On top of a navigation cart's mast, a camera boom swivels by hand. This part is its fixed pivot. z = 0 is the swivel's thrust face, in mm.

- Mast cap: a 15 mm plate of 6061, its top at z = −90, with a 40.6 hole. The joint is permanent.
- Swivel: turns on bushes of 30 bore between z = 0 and 50, over a thrust washer 42 × 1. Another washer and a 1.5 mm circlip (DIN 471, for a 30 mm shaft) hold it from above.
- Stop: a hardened pin, 8 × 30, 25.5 from the axis toward the cart's back, standing 8 proud of the lower thrust surface.
- A 6 mm cable rises through the middle.
- Load: 49 N m from the stretched boom and camera, plus a 100 N pull at 1.08 m.
- 50 a year.

A round pivot with a bore, a shoulder and a groove is lathe work. It is turned from 6061 bar, which welds to the cap.

The pin is 29.94 mm, to run in the 30 mm bushes, with a 16 mm bore for the cable. The worst moment is 49 + 108 = 157 N m. On that hollow section of 2,420 mm³ it gives 65 MPa, well inside 6061-T6. Welding softens this alloy, so it matters that the weld lies 89 mm below the pin, at the foot of a body 80 mm thick.

That body also gives the thrust washer its seat, and leaves 10.5 mm of metal outside the stop pin's hole. The hole is reamed 0.02 under size and 22 deep, so the pin is pressed in and stands 8 proud. A 40 mm spigot, 8 long, centres the post in the cap for welding. The circlip's groove starts at z = 51.2, just above the upper washer.

CAD program (CadQuery, mm):

```python
"""Boom post."""

import cadquery as cq

MAST_TOP = 1545
BOOM_Z = 1650
PIN_D = 30
PIN_L = 50
STOP_CIRCLE = 51
STOP_PIN = 8
PRESS = 0.02

MAST_PLATE_T = 15
CLIP_GROOVE = (28.6, PIN_L + 1.2, PIN_L + 2.8)  # DIN 471 for a shaft of 30

low = MAST_TOP + MAST_PLATE_T - BOOM_Z

post = cq.Workplane("XY", origin=(0, 0, low)).circle(80 / 2).extrude(-1 - low).faces(">Z").chamfer(2)
pin = cq.Workplane("XY", origin=(0, 0, -1)).circle((PIN_D - 0.06) / 2).extrude(PIN_L + 8).faces(">Z").chamfer(1)
spigot = cq.Workplane("XY", origin=(0, 0, low)).circle(40 / 2).extrude(-8).faces("<Z").chamfer(0.5)
bore = cq.Workplane("XY", origin=(0, 0, low - 9)).circle(16 / 2).extrude(PIN_L + 17 - low)

groove = (
    cq.Workplane("XY", origin=(0, 0, CLIP_GROOVE[1]))
    .circle((PIN_D + 1) / 2)
    .circle(CLIP_GROOVE[0] / 2)
    .extrude(CLIP_GROOVE[2] - CLIP_GROOVE[1])
)

# for the stop pin
ream_d = STOP_PIN - PRESS
core = round(ream_d - 0.2, 1)
depth = 22
holes = (
    cq.Workplane("XZ", origin=(-STOP_CIRCLE / 2, 0, -1))
    .polyline([
        (0, 0.2),
        (ream_d / 2, 0.2),
        (ream_d / 2, -depth),
        (core / 2, -depth),
        (core / 2, -depth - 0.6),
        (0, -depth - 0.6 - 0.3 * core),
    ])
    .close()
    .revolve(360, (0, 0, 0), (0, 1, 0))
)

result = post.union(pin).union(spigot).cut(bore).cut(groove).cut(holes)
```
